Two equal covers close the back of a cabinet side by side. Design one that serves in both places; 12 a year.

The opening is 1470 wide and 1540 high, framed in 30 x 30 slotted aluminium profile. Leave about 4 mm between the covers. The lower rail has an upward slot, 8.2 wide and 9 deep, centred 15 in from the rear face. Screw heads, 10.5 across, sit in that slot 220 from each end of the opening, their tops 4.4 below the top of the rail. The upper rail may be tapped M5 in its core, 9 behind its rear face, through the slot along the middle of that face. This rail is earthed, and the cover must be earthed through its screws.

Drives behind give off heat, so each cover needs at least 120 cm² of free opening in all, half of it low and half high. An air hose leaves 33 mm of depth inside the frame's rear face. A person may lean on the middle with 300 N, and the cover should then bow no more than 3 mm. One person must be able to lift it off, but only with a tool.

A flat sheet this tall would buckle at a touch: at 731 x 1.5 its second moment is only 206 mm⁴. Folding both long edges into channels, 30 deep overall with 15 lips, raises that to about 50,000. With 300 N in the middle of 1560 mm the channels bow roughly 2 mm, and the folds stay ahead of the hose.

The flat sheet between the channels is too weak by itself. Reckoned as a round plate 731 across whose rim can draw in, it dishes roughly 6 mm more under the 300 N, so the middle would give about 8 mm where 3 is allowed. A hat-shaped rib of the same sheet, 25 deep and 40 wide with 15 feet, 691 long, is therefore spot-welded across the inside at mid-height between the lips. With the sheet under it the rib has about 30,000 mm⁴ and bows 0.4 mm, which keeps the whole under 3.

The material is 1.5 mm DC01, laser-cut, bent, spot-welded and painted, with the seats of both screw heads masked so that the screws earth the cover.

The lower edge steps inward to a tongue 7.5 long that stands in the rail's slot. Two notches, 20 wide, clear the screw heads; they are symmetrical, so the cover fits left or right. The top laps the upper rail, where one M5 screw per channel holds it. Undo two screws, lift the tongue out of the slot and pull the cover away.

Thirty slots, 90 x 6, in a low and a high group, give 162 cm² for the heat.

CAD program (build123d, mm):

```python
"""Rear cover of a cabinet 1530 long. Both long edges are folded to channels, which 300 N bows by 2; a rib across the inside keeps the flat sheet between them from dishing. The stepped lower edge stands in the slot of the sill, the lower rail; a screw holds the top of each channel.

x is counted from the middle of the cover, y inward from the frame's rear face, and z upward from the middle of the opening's height.
"""

from build123d import *

CABINET_L = (1530, 1550, 1550, 1730)
BASE_TOP, FRAME_TOP = 160, 1760
PROFILE = 30
SLOT = 8.2
HALF = PROFILE / 2
OPENING_H = FRAME_TOP - BASE_TOP - 2 * PROFILE
SILL_SCREW_IN = 250
COVER_T = 1.5
DOOR_GAP = 2
DOOR_W = tuple((length - 2 * PROFILE) // 2 - 2 * DOOR_GAP for length in CABINET_L)
COVER_FOLD, COVER_LIP, COVER_TONGUE, COVER_SCREW_IN = 30, 15, 7.5, 25  # the rear covers' edges
COVER_RIB, COVER_RIB_W, COVER_RIB_FOOT = 25, 40, 15  # depth, width and feet of the rib at mid-height
X, Y, Z = Vector(1, 0, 0), Vector(0, 1, 0), Vector(0, 0, 1)
CUT = Mode.SUBTRACT


def rect(u0, u1, v0, v1, radius=0):
    with BuildSketch(mode=Mode.PRIVATE) as sketch:
        with Locations(((u0 + u1) / 2, (v0 + v1) / 2)):
            if radius:
                RectangleRounded(abs(u1 - u0), abs(v1 - v0), radius)
            else:
                Rectangle(abs(u1 - u0), abs(v1 - v0))
    return sketch.sketch


def discs(spots, d):
    with BuildSketch(mode=Mode.PRIVATE) as sketch:
        with Locations(*spots):
            Circle(d / 2)
    return sketch.sketch


def outline(corners):
    """A polygon through (u, v), or (u, v, radius) where the corner is round."""
    points = [corner[:2] for corner in corners]
    if sum(a[0] * b[1] - a[1] * b[0] for a, b in zip(points, points[1:] + points[:1])) < 0:
        points.reverse()
    with BuildSketch(mode=Mode.PRIVATE) as sketch:
        Polygon(*points, align=None)
        for u, v, radius in (corner for corner in corners if len(corner) == 3):
            fillet(sketch.vertices().sort_by_distance((u, v, 0))[0], radius)
    return sketch.sketch


def folded(path, t, inside=None):
    """The section of sheet t thick whose middle follows path; the inside radius is t unless given."""
    inside = inside or t
    points = [Vector(*point) for point in path]
    normals = [Z.cross(b - a).normalized() for a, b in zip(points, points[1:])]
    sides = {1: [], -1: []}
    for point, before, after in zip(points, normals[:1] + normals, normals + normals[-1:]):
        turn = before.cross(after).Z
        for side, corners in sides.items():
            corner = point + (before + after) * (side * t / 2 / (1 + before.dot(after)))
            radius = () if abs(turn) < 1e-6 else (inside if turn * side > 0 else inside + t,)
            corners.append((corner.X, corner.Y, *radius))
    return outline(sides[1] + sides[-1][::-1])


def across(axis):
    return Plane.YZ if axis == X else Plane.XZ if axis == Y else Plane.XY


def prism(axis, sketch, start, end, mode=Mode.ADD):
    """Extrudes a sketch along an axis."""
    extrude(sketch.moved(Pos(axis * min(start, end)) * across(axis).location), abs(end - start), dir=axis, mode=mode)


def block(x0, x1, y0, y1, z0, z1, mode=Mode.ADD):
    prism(Z, rect(x0, x1, y0, y1), z0, z1, mode)


def holes(axis, spots, d, start, end):
    prism(axis, discs(spots, d), start, end, CUT)


def cover_screws(width):
    return [(s * (width / 2 - COVER_SCREW_IN), OPENING_H / 2 + HALF) for s in (-1, 1)]


width = DOOR_W[0]

t, top, bare = COVER_T, OPENING_H / 2, width / 2 - COVER_LIP - 5
face, tongue, sill, side = -t / 2, HALF - SLOT / 2 + t / 2 + 0.5, t / 2 - top, (width - t) / 2
channel = [(side + t / 2 - COVER_LIP, COVER_FOLD - 1.5 * t), (side, COVER_FOLD - 1.5 * t), (side, face)]
web = (COVER_RIB_W - t) / 2
rib = [(t / 2, COVER_RIB_W / 2 + COVER_RIB_FOOT), (t / 2, web), (COVER_RIB - t / 2, web)]
with BuildPart() as cover:
    prism(Z, folded(channel + [(-u, v) for u, v in channel[::-1]], t), sill + 3 * t, top - COVER_TONGUE - 4)
    prism(X, folded([(face, 0), (face, sill), (tongue, sill), (tongue, -top - COVER_TONGUE)], t), -bare, bare)
    prism(Y, rect(3 * t - width / 2, width / 2 - 3 * t, 0, top + PROFILE - 2, 3), -t, 0)
    prism(X, folded(rib + [(u, -v) for u, v in rib[::-1]], t), -bare, bare)  # spot-welded to the sheet by its feet
    screw = width / 2 + DOOR_GAP + PROFILE - SILL_SCREW_IN
    for x in (-screw, screw):  # notches over the heads of the sill's screws
        block(x - 10, x + 10, tongue - 2, tongue + 2, -top - COVER_TONGUE, sill - 5, CUT)
    with BuildSketch(Plane.XZ):
        with Locations((0, -560), (0, 560)), GridLocations(110, 18, 3, 5):
            Rectangle(90, 6)
    extrude(amount=t, mode=CUT)
    holes(Y, cover_screws(width), 6, -t, 0)

result = cover.part
```
